Each tooth of a twelve-tooth stator needs a former for 150 turns of 0.265 mm wire, insulated from the iron. The tooth is 4.2 mm wide and 29.05 mm long, free between radii of 16.8 and 24.2 mm from the shaft's axis; its neighbours stand 30° away. Folded aramid paper, 0.18 mm thick, already insulates the slot's sides. The former slides on from outside. A steel ring is then pushed on from the front over a dovetail, 3 mm wide at its neck, on the tooth's end. At the rear, two 0.8 mm pins with ribbed feet stand at radius 16 mm, 7.5° either side of the tooth, and hold the wire's ends; a circuit board lies 4.4 mm beyond the iron. In front, 5.3 mm is free. Inside turns the rotor, put in from the front: 15.65 mm in radius as far as the iron's rear end, and 13.5 mm beyond it. The winding reaches 140 °C, and the pins are soldered. Annual quantity: 240,000.

Solder heat and 140 °C call for PPS with 40% glass, which also fills thin walls. At 240,000 a year it is injection moulded.

The sides along the slot are left open, since the paper insulates there. A 0.8 mm wall would take 0.6 mm more from each coil side. What remains is a saddle over each end of the tooth, a long outer cheek, and short inner cheeks, all about 0.8 to 1 mm thick. The window is 4.4 × 29.45 mm, because the stack's length varies by part of a sheet.

The outer cheek stands 4.4 mm past the iron, so the circuit board rests on it. A terminal block at the rear has two 0.7 mm holes, 2 mm deep, in which only the ribs of the pins bite. A 1 mm slot brings the start of the wire in under the later turns. At the front a nose tapers from 2.9 to 1 mm and leads the steel ring onto the dovetail.

The model, in build123d:

```python
"""Bobbin. x runs outward from the shaft's axis, and z to the rear from the middle of the tooth's length."""

import math
from build123d import *

HANGING = (Align.CENTER, Align.CENTER, Align.MAX)
FROM_AXIS = (Align.MIN, Align.CENTER)
SLOTS = 12
SHEET_T, SHEETS = 0.35, 83  # the steel sheets that make up the tooth's length
STACK_L = SHEET_T * SHEETS
TOOTH_W = 4.2
SHOE_X, YOKE_X = 16.8, 24.2  # the flats between which a bobbin sits
BOBBIN_WALL, BOBBIN_GAP = 0.8, 0.15  # the gap is from the middle of the slot
BOBBIN_PLAY, BOBBIN_END_PLAY = 0.1, 0.2  # a side; the stack's length is good to half a sheet
BOBBIN_FROM, BOBBIN_TO = SHOE_X + BOBBIN_PLAY - BOBBIN_WALL, YOKE_X - BOBBIN_PLAY
SADDLE_H, CHEEK_H, BOBBIN_OVERHANG = 1.2, 3.4, 4.4  # saddle, inner cheek and outer cheek, beyond the stack's end
NOSE = (2.9, 1, 0.8)  # width at the stack and at its tip, height; leads the yoke onto the dovetail
TERMINAL_X, TERMINAL_W, TERMINAL_FROM, WIRE_SLOT = 14.7, 7.2, 0.7, 1  # the block for the pins, and the slot for the start of the wire
PIN_DEPTH = 2
PIN_R = 16
PIN_ANGLE = 7.5
PIN_HOLE = 0.7
LINER_T = 0.18
COIL_FROM = BOBBIN_FROM + BOBBIN_WALL + LINER_T


def slope(length, angle):
    return length * math.tan(math.radians(angle))


def polar(radius, angle):
    return radius * math.cos(math.radians(angle)), radius * math.sin(math.radians(angle))


def slot_half(x, gap):
    """Half the width that a tooth's share of the slots has at the distance x from the axis, less a gap."""
    return slope(x, 180 / SLOTS) - gap


def pin_points():
    """The pins of the wire's start and finish."""
    return [polar(PIN_R, side * PIN_ANGLE) for side in (-1, 1)]


def bobbin_window():
    with BuildPart() as window:
        with BuildSketch(Plane.YZ.offset(BOBBIN_TO)):
            Rectangle(TOOTH_W + 2 * BOBBIN_PLAY, STACK_L + 2 * BOBBIN_END_PLAY)
        extrude(amount=BOBBIN_FROM - BOBBIN_TO, taper=-0.5)
    return window.part


def bobbin_cheeks():
    """The long outer cheek with its nose, the two short inner ones, and the terminal block at the rear."""
    end, outer = STACK_L / 2, BOBBIN_TO - BOBBIN_WALL
    with BuildPart() as cheeks:
        with BuildSketch(Plane.YZ.offset(outer)):
            RectangleRounded(2 * slot_half(outer, BOBBIN_GAP), STACK_L + 2 * BOBBIN_OVERHANG, 2.5)
        extrude(amount=BOBBIN_WALL)
        with BuildSketch(Plane.YZ.offset(BOBBIN_FROM)):
            RectangleRounded(2 * slot_half(BOBBIN_FROM, BOBBIN_GAP), STACK_L + 2 * CHEEK_H, 0.5)
            Rectangle(2 * TERMINAL_W, STACK_L + 2 * BOBBIN_END_PLAY, mode=Mode.SUBTRACT)
        extrude(amount=BOBBIN_WALL)
        with Locations((TERMINAL_X, 0, end + TERMINAL_FROM)):
            Box(BOBBIN_FROM - TERMINAL_X, TERMINAL_W, CHEEK_H - TERMINAL_FROM, align=(Align.MIN, Align.CENTER, Align.MIN))
        for z, width, height in ((BOBBIN_END_PLAY, NOSE[0], NOSE[2]), (CHEEK_H, NOSE[1], NOSE[2] / 4)):
            with BuildSketch(Plane.XY.offset(-end - z)):
                with Locations((BOBBIN_TO, 0)):
                    Rectangle(height, width, align=FROM_AXIS)
        loft()
    return cheeks.part


end = STACK_L / 2
with BuildPart() as bobbin:
    add(bobbin_cheeks())
    # the two saddles that carry the end turns
    with BuildSketch(Plane.YZ.offset(BOBBIN_FROM)):
        RectangleRounded(TOOTH_W + 2 * BOBBIN_PLAY, STACK_L + 2 * SADDLE_H, 0.4)
    extrude(amount=BOBBIN_TO - BOBBIN_FROM)
    add(bobbin_window(), mode=Mode.SUBTRACT)
    with Locations((TERMINAL_X, 0, end + SADDLE_H)):
        Box(COIL_FROM - TERMINAL_X, WIRE_SLOT, CHEEK_H, align=(Align.MIN, Align.CENTER, Align.MIN), mode=Mode.SUBTRACT)
    with Locations(*[(x, y, end + CHEEK_H) for x, y in pin_points()]):
        Cylinder(PIN_HOLE / 2, PIN_DEPTH, align=HANGING, mode=Mode.SUBTRACT)

result = bobbin.part
```
